- Houses the circuit board under a hat's deck; one a year.
- Datum: cap axis and deck underside. Bearings count from the middle of the quarter between two 9 mm ribs, positive to the back.
- Cap: radius 90, centre 89.2 below.
- Deck: edge at radius 76.5.
- Ribs end at radius 64; screw pilots there, 13.5 below.
- Board: radius 48 to 74.8, 8.5 to 10.1 below; holes at radius 71 (±36.5°) and 56 (0°), for 2.2 × 6.5 tapping screws.
- Openings at the rim, as bearing: width, depths. USB ±15°: 16, 0 to 8.5. Fan −14.5°: 6, 8.5 to 14.9. Heater −27°: 10.2, 10.1 to 15.3. Hand lead −2°: 13.4, same depths. Servo 15° and battery 29°: 7.6, 8.5 to 12.6.
- Hand-lead clip: bearing 8.5°, radius 76.5, 25 below; screw 3.5 × 9.5, 10.5 toward the front. Tug 4 N.
- It slides in from outside.

A curved floor, openings for the connectors and screw bosses in a single piece call for powder-printed nylon. The tray is open toward the deck, which serves as its cover, and is built with that side up.

Walls are 1.2 mm. The sides stand 0.3 mm off the ribs, and the floor keeps 1 mm from the cap. Where the cap falls away, the floor goes flat at 18.7 mm deep.

Three 5.5 mm bosses carry the board from below, with 1.8 mm pilots. Each opening has 0.5 mm round its plug or socket. Two feet, 2 mm thick, lap over the ribs' outer ends, so the tray slides in radially and is held by two screws that can be reached from outside.

The lead's clip sits below the floor, on a 2 mm plate with an 8 mm boss and a web up to the floor. A tug therefore goes into the tray and not into the plug.

The model, in OpenSCAD:

```openscad
// Shield tray. It closes the boards in against the deck; its z points down at the cap.

$fn = 96;
RING_FN = 360;  // for the ring's large radii
CAP_FN = 180;
eps = 0.01;

PLY = 5;
THICK_PLY = 9;
PRINT_PLAY = 0.3;
SMALL_CLEAR = 2.4;
NYLON_PILOT = 1.8;
CAP_R = 90;
DECK_Z = 94.2;
DECK_R = 76.5;
RIB_OUT = 64;
RIB_SIDE = THICK_PLY / 2 + PRINT_PLAY;  // from a rib's middle to the printed wall beside it
TRAY_DROP = 13.5;
// the feet that are screwed to the ribs' ends
FOOT_T = 2;
FOOT_H = 7.4;
FOOT_REACH = 3.7;
// the tray; its floor keeps this clear of the cap
BAY_IN = 36;
BAY_WALL = 1.2;
BAY_DEPTH = 18.7;
BAY_CLEAR = 1;
SHIELD_GAP = 8.5;
SHIELD_T = 1.6;
SHIELD_CORNER = 1;
SHIELD_SCREWS = [[-36.5, 71], [0, 56], [36.5, 71]];  // bearing and radius
BOSS_D = 5.5;
HEADER = 2.54;
CONTROLLER_AT = [15, 57.8];
SOUND_AT = [-15, 57.5];
USB_WINDOW = 16;
// their mouths, which all face outward
HEATER_SOCKET_AT = [-27, 74.5];
FAN_SOCKET_AT = [-14.5, 77];
LEAD_SOCKET_AT = [-2, 74.5];
HEADERS_AT = [[15, 64.8], [29, 64.8]];
// poles, pitch, width
XT30 = [2, 5, 10.2];
MR30 = [3, 3.5, 13.4];
POWER_H = 5.2;
PH_SOCKET = [7.6, 6, 4.8];
PLUG_ROOM = 0.5;
CLIP_AT = 8.5;
CLIP_DROP = 25;
CLIP_PLATE = 2;
CLIP_BOSS = 8;
CLIP_PILOT = 2.8;
CLIP_W = 10;
CLIP_SCREW_X = 10.5;
SHORT_SCREW = [2.2, 6.5, 4.2, 1.8];

CAP_DROP = DECK_Z - PLY;  // from the deck's underside to the cap's centre
face = SHIELD_GAP + SHIELD_T;

// bearing, width, top, bottom
windows = [
    [CONTROLLER_AT[0], USB_WINDOW, 0, SHIELD_GAP],
    [SOUND_AT[0], USB_WINDOW, 0, SHIELD_GAP],
    [FAN_SOCKET_AT[0], PH_SOCKET[1], SHIELD_GAP, face + PH_SOCKET[2]],
    [HEATER_SOCKET_AT[0], XT30[2], face, face + POWER_H],
    [LEAD_SOCKET_AT[0], MR30[2], face, face + POWER_H],
    for (at = HEADERS_AT) [at[0], 3 * HEADER, SHIELD_GAP, face + HEADER]
];

// The place of a sketch that faces along x: its own x runs along y, its own y along z.
module upright(x, y, z) {
    translate([x, y, z]) rotate([90, 0, 90]) children();
}

// A place on the shield, with its x pointing outward.
module polar(bearing, radius = 0) {
    rotate([0, 0, 90 - bearing]) translate([radius, 0, 0]) children();
}

module clip_seat() {
    polar(CLIP_AT, DECK_R) upright(0, 0, CLIP_DROP) children();
}

// The ball that the cap and a clearance round it take up.
module cap_room(clear, centre) {
    translate([0, 0, centre]) sphere(CAP_R + clear, $fn = CAP_FN);
}

// The ring's part that lies between two ribs, and keeps a distance from their middles.
module quarter(inside, outside, side) {
    offset(r = SHIELD_CORNER) offset(delta = -SHIELD_CORNER)
        intersection() {
            difference() {
                circle(outside, $fn = RING_FN);
                circle(inside, $fn = RING_FN);
            }
            translate([0, side / sin(45)]) rotate(45) square(outside);
        }
}

module room() {
    difference() {
        translate([0, 0, -eps])
            linear_extrude(BAY_DEPTH - BAY_WALL + eps)
                quarter(BAY_IN + BAY_WALL, DECK_R - BAY_WALL, RIB_SIDE + BAY_WALL);
        cap_room(BAY_CLEAR + BAY_WALL, CAP_DROP);
        for (at = SHIELD_SCREWS)
            polar(at[0], at[1]) translate([0, 0, face]) cylinder(d = BOSS_D, h = BAY_DEPTH);
    }
}

// plate for the lead's clip
module clip_plate() {
    width = CLIP_SCREW_X + CLIP_W;
    height = CLIP_W / 2 + CLIP_DROP - BAY_DEPTH + BAY_WALL;
    translate([0, 0, -CLIP_PLATE])
        linear_extrude(CLIP_PLATE)
            offset(r = 1) offset(delta = -1)
                translate([-CLIP_W / 2, CLIP_W / 2 - height]) square([width, height]);
}

module clip_mount() {
    web = CLIP_DROP - BAY_DEPTH - CLIP_BOSS / 3 + BAY_WALL / 2;
    difference() {
        union() {
            clip_plate();
            translate([CLIP_SCREW_X, 0, -CLIP_BOSS]) cylinder(d = CLIP_BOSS, h = CLIP_BOSS);
            // web from its boss to the floor
            translate([CLIP_SCREW_X - CLIP_PLATE / 2, -CLIP_BOSS / 3 - web, -CLIP_BOSS])
                cube([CLIP_PLATE, web, CLIP_BOSS]);
        }
        translate([CLIP_SCREW_X, 0, -CLIP_BOSS - eps])
            cylinder(d = CLIP_PILOT, h = CLIP_BOSS + 2 * eps);
    }
}

module foot(side) {
    linear_extrude(FOOT_T)
        difference() {
            translate([side * (RIB_SIDE + BAY_WALL - FOOT_REACH) / 2, 0])
                square([RIB_SIDE + BAY_WALL + FOOT_REACH, FOOT_H], center = true);
            circle(d = SMALL_CLEAR);
        }
}

module tray() {
    difference() {
        union() {
            linear_extrude(BAY_DEPTH) quarter(BAY_IN, DECK_R, RIB_SIDE);
            clip_seat() clip_mount();
            for (side = [-1, 1])  // feet on the ribs' ends
                polar(side * 45) upright(RIB_OUT, 0, TRAY_DROP) foot(side);
        }
        room();
        cap_room(BAY_CLEAR, CAP_DROP);
        for (at = SHIELD_SCREWS)
            polar(at[0], at[1]) translate([0, 0, face - eps])
                cylinder(d = NYLON_PILOT, h = SHORT_SCREW[1] - SHIELD_T + 0.6 + eps);
        for (w = windows)
            polar(w[0], DECK_R)
                translate([-5 * BAY_WALL / 2, -w[1] / 2 - PLUG_ROOM, w[2] - PLUG_ROOM])
                    cube([5 * BAY_WALL, w[1] + 2 * PLUG_ROOM, w[3] - w[2] + 2 * PLUG_ROOM]);
    }
}

tray();
```
